The last wheel in a servo's gear train, fixed to the output shaft.
- Mates with a case-hardened steel pinion: 12 teeth, module 0.5, 20 degrees, profile shift +0.3, centres 11.27 mm apart. It must turn 2.75 times slower than the pinion.
- The pinion's teeth are free over 4.5 mm of height; another wheel turns directly above.
- The shaft offers a serration of 21 teeth, module 0.5, turned down to 10.5 mm across and 4 mm high, above a collar.
- The case is 17.6 mm wide inside at this height.
- Torque is 2.16 N m at stall and 2.45 N m on the highest supply, in either direction. Users will stall it often.
- Runs in grease, over 300 degrees.
- 50,000 a year.

The ratio fixes 33 teeth. With a profile shift of −0.3 to match the pinion, the wheel is 17.2 mm across its tips and still turns inside the case.

At 2.45 N m the teeth press with 316 N. Over a 4 mm face, with a combined flank radius of 0.75 mm, that is 0.418 x √(316 x 206,000/(4 x 0.75)) ≈ 1,950 MPa. Only hardened flanks stand that, so the gear is 16MnCr5, hobbed and then case-hardened. The 4 mm face uses the height of the serration and stays inside the pinion's free teeth.

The hole is broached to follow the serration's flanks, so torque doesn't depend on friction. Its flats are 10.46 mm across, 0.04 mm tight on the turned-down tips, and hold the wheel in place. A countersink 0.5 mm deep on one face leads the serration in. Between hole and tooth roots there is 2.2 mm of rim, about twice the height of a tooth.

The part in CadQuery (millimetres):

```python
"""Output gear, drawn upside down: the countersunk face, here on top, goes down onto the shaft's collar."""

import math
import cadquery as cq


class Teeth:
    def __init__(self, module, count, shift, backlash=0.02, angle=20):
        self.module = module
        self.count = count
        self.shift = shift
        self.backlash = backlash
        self.angle = angle


LEAD_IN = 0.3
OUTPUT_WHEEL = Teeth(0.5, 33, -0.3, 0.02)
OUTPUT_FACE = 4
SEAT_TIGHT = 0.04
FILM = 0.05
SHAFT_KEYS = Teeth(0.5, 21, 0)


def pitch_d(gear):
    return gear.module * gear.count


def tip_d(gear):
    return pitch_d(gear) + 2 * gear.module * (1 + gear.shift)


def root_d(gear):
    return pitch_d(gear) - 2 * gear.module * (1.25 - gear.shift)


def seat_d(pinion):
    """The pinion's teeth are turned down to this where they enter the wheel."""
    return round(pitch_d(pinion) + 2 * pinion.module * pinion.shift, 1)


def polar(radius, angle):
    return radius * math.cos(angle), radius * math.sin(angle)


def half_tooth(gear, radius):
    """Half the angle that an involute tooth takes at this radius."""
    pressure = math.radians(gear.angle)
    thickness = gear.module * (math.pi / 2 + 2 * gear.shift * math.tan(pressure)) - gear.backlash
    roll = math.acos(min(pitch_d(gear) / 2 * math.cos(pressure) / radius, 1))
    return thickness / pitch_d(gear) + math.tan(pressure) - pressure - math.tan(roll) + roll


def tooth_gaps(gear, face):
    """What the hob takes from the blank; a tooth stays on +x."""
    middle, top = math.pi / gear.count, tip_d(gear) / 2 + 0.05 * gear.module
    root = root_d(gear) / 2
    start = pitch_d(gear) / 2 * math.cos(math.radians(gear.angle))
    radii = [start + (top - start) * (k / 5) ** 1.5 for k in range(6)]
    right, left = [[polar(r, side * (middle - half_tooth(gear, r))) for r in radii] for side in (-1, 1)]
    foot = middle - half_tooth(gear, root)
    gap = (
        cq.Workplane("XY")
        .moveTo(*polar(root, -foot))
        .lineTo(*right[0])
        .spline(right[1:], includeCurrent=True)
        .lineTo(top + gear.module, 0)
        .lineTo(*left[-1])
        .spline(left[-2::-1], includeCurrent=True)
        .lineTo(*polar(root, foot))
        .close()
        .extrude(face)
        .val()
    )
    return (
        cq.Workplane("XY")
        .polarArray(0, math.degrees(middle), 360, gear.count)
        .eachpoint(lambda loc: gap.moved(loc))
    )


def toothed_hole(pinion):
    """Corners of the broached hole for a pinion's turned-down teeth: it follows their flanks, and its flats grip their tips."""
    flat = (seat_d(pinion) - SEAT_TIGHT) / 2
    outer, inner = flat / math.cos(half_tooth(pinion, flat)), root_d(pinion) / 2 + 0.35 * pinion.module
    radii = [inner + (outer - inner) * k / 5 for k in range(6)]
    steps = [(r, -1) for r in radii] + [(r, 1) for r in reversed(radii)]
    return [polar(r, 2 * math.pi * k / pinion.count + side * half_tooth(pinion, r)) for k in range(pinion.count) for r, side in steps]


def sink_d(on_pinion):
    """The lead-in of a toothed hole starts just outside its corners."""
    return seat_d(on_pinion) + 2 * FILM


def pinion_seat(on_pinion, top):
    """What is taken from a wheel for its pinion: the toothed hole, and its lead-in in the face at top."""
    lead_in = cq.Solid.makeCone(
        sink_d(on_pinion) / 2 - 2 * LEAD_IN, sink_d(on_pinion) / 2, 2 * LEAD_IN, pnt=cq.Vector(0, 0, top - 2 * LEAD_IN)
    )
    return cq.Workplane("XY").polyline(toothed_hole(on_pinion)).close().extrude(top).union(cq.Workplane(obj=lead_in))


gear = OUTPUT_WHEEL
face = OUTPUT_FACE
on_pinion = SHAFT_KEYS

result = (
    cq.Workplane("XY")
    .circle(tip_d(gear) / 2)
    .extrude(face)
    .cut(tooth_gaps(gear, face))
    .cut(pinion_seat(on_pinion, face))
)
```
